Behind a robot's gripping jaws, two small gears link a motor to the jaw screw. This part encloses them. It is the first thing an object hits when pushed too far into the jaws.

Datum: jaw screw axis, on the front face of the plate that carries the gears.
- Two gears, 22.4 mm over the teeth, on the datum axis and 20.8 mm below it. Gears and shafts end 5.5 mm ahead of the face.
- The plate is 27 mm wide, from 16 mm above the axis to 35 mm below. Four M3 screws pass through it at ±9.8 mm across, 12.8 up and 31.4 down; their length is free.
- With the jaws shut, the links leave 28 mm between them, and the fingers' backs come to 21 mm ahead.
- Dirt and hosing. 60 a year.

Every millimetre ahead of the gears is lost to the jaws, so the cover is as shallow as the shafts allow: 8 mm overall, with a 6.5 mm pocket. That leaves 1 mm in front of the shaft ends and a 1.5 mm front wall.

The wall is thin and gets knocked, so I use 7075-T6. Milling from plate leaves the cover in one piece, with a flat rim to seal on.

The pocket is a single slot, 23.4 mm wide with round ends on the two gear axes, 0.5 mm clear of the teeth all round. The outline matches the plate below, 27 × 51 mm with 3 mm corners, and so passes between the closed links. The side walls are then 1.8 mm.

Four 3.4 mm holes in the corners let the plate's own screws clamp the cover as well. The lower two come within about 1 mm of the pocket, which is the tightest spot.

The part in build123d (millimetres):

```python
"""Gear cover."""

import math
from build123d import *

CLEAR = {2: 2.4, 2.5: 2.9, 3: 3.4, 4: 4.5, 5: 5.5, 6: 6.6, 8: 9}
PALM_HALF = 16
JAW_MODULE = 0.8
JAW_TEETH = 26
JAW_MOTOR_Z = -JAW_MODULE * JAW_TEETH
JAW_NOSE_SCREWS = [(y, z) for y in (-9.8, 9.8) for z in (12.8, -31.4)]
XY = Plane.XY


def polar(radius, angle, centre=(0, 0)):
    return centre[0] + radius * math.cos(math.radians(angle)), centre[1] + radius * math.sin(math.radians(angle))


def outline(*corners):
    """A face through corners (x, y); a third number rounds the corner, or chamfers it if negative."""
    points, runs = [Vector(*c[:2]) for c in corners], []
    for k, corner in enumerate(corners):
        here, size = points[k], corner[2] if len(corner) > 2 else 0
        back, on = (points[k - 1] - here).normalized(), (points[(k + 1) % len(points)] - here).normalized()
        half = math.radians(back.get_angle(on)) / 2
        leg = size / math.tan(half) if size > 0 else -size
        crown = [here + (back + on).normalized() * (size / math.sin(half) - size)] if size > 0 else []
        runs.append([here + back * leg, *crown, here + on * leg] if size else [here])
    edges = []
    for run, following in zip(runs, runs[1:] + runs[:1]):
        if len(run) > 1:
            edges.append(Edge.make_three_point_arc(*run) if len(run) == 3 else Edge.make_line(*run))
        if (following[0] - run[-1]).length > 1e-6:
            edges.append(Edge.make_line(run[-1], following[0]))
    return Face(Wire(edges))


def rectangle(x0, x1, y0, y1, corner=0):
    return outline((x0, y0, corner), (x1, y0, corner), (x1, y1, corner), (x0, y1, corner))


def disc(d, at=(0, 0)):
    return Face(Wire.make_circle(d / 2, Plane(origin=(*at, 0))))


def tangents(circles):
    """For circles (x, y, r) in anticlockwise order: the outward direction, in degrees, of the run that leaves each."""
    return [math.degrees(math.atan2(b[1] - a[1], b[0] - a[0]) - math.acos((a[2] - b[2]) / math.dist(a[:2], b[:2])))
            for a, b in zip(circles, circles[1:] + circles[:1])]


def wrap(*circles, grow=0):
    """The face inside a band that is drawn tight round the circles."""
    ways, edges = tangents(circles), []
    for k, (x, y, r) in enumerate(circles):
        start, following = ways[k - 1], circles[(k + 1) % len(circles)]
        sweep = (ways[k] - start) % 360
        edges.append(Edge.make_three_point_arc(*[polar(r + grow, start + sweep * t, (x, y)) for t in (0, 0.5, 1)]))
        edges.append(Edge.make_line(polar(r + grow, ways[k], (x, y)), polar(following[2] + grow, ways[k], following)))
    return Face(Wire(edges))


def slot(a, b, wide):
    return wrap((*a, wide / 2), (*b, wide / 2))


def pad(faces, start, end, on=XY, mode=Mode.ADD):
    """Extrudes one face or several from one height on a plane to another."""
    faces = faces if isinstance(faces, list) else [faces]
    extrude([on.offset(start) * face for face in faces], amount=abs(end - start), dir=on.z_dir * math.copysign(1, end - start), mode=mode)


def pocket(faces, start, end, on=XY):
    pad(faces, start, end, on, Mode.SUBTRACT)


def holes(points, d, start, end, on=XY):
    pocket([disc(d, at) for at in points], start, end, on)


def jaw_nose_profile():
    return rectangle(-13.5, 13.5, -35, PALM_HALF, 3)


with BuildPart() as cover:
    pad(jaw_nose_profile(), 0, 8)
    pocket(slot((0, 0), (0, JAW_MOTOR_Z), 23.4), 0, 6.5)
    holes(JAW_NOSE_SCREWS, CLEAR[3], 0, 8)

result = cover.part
```
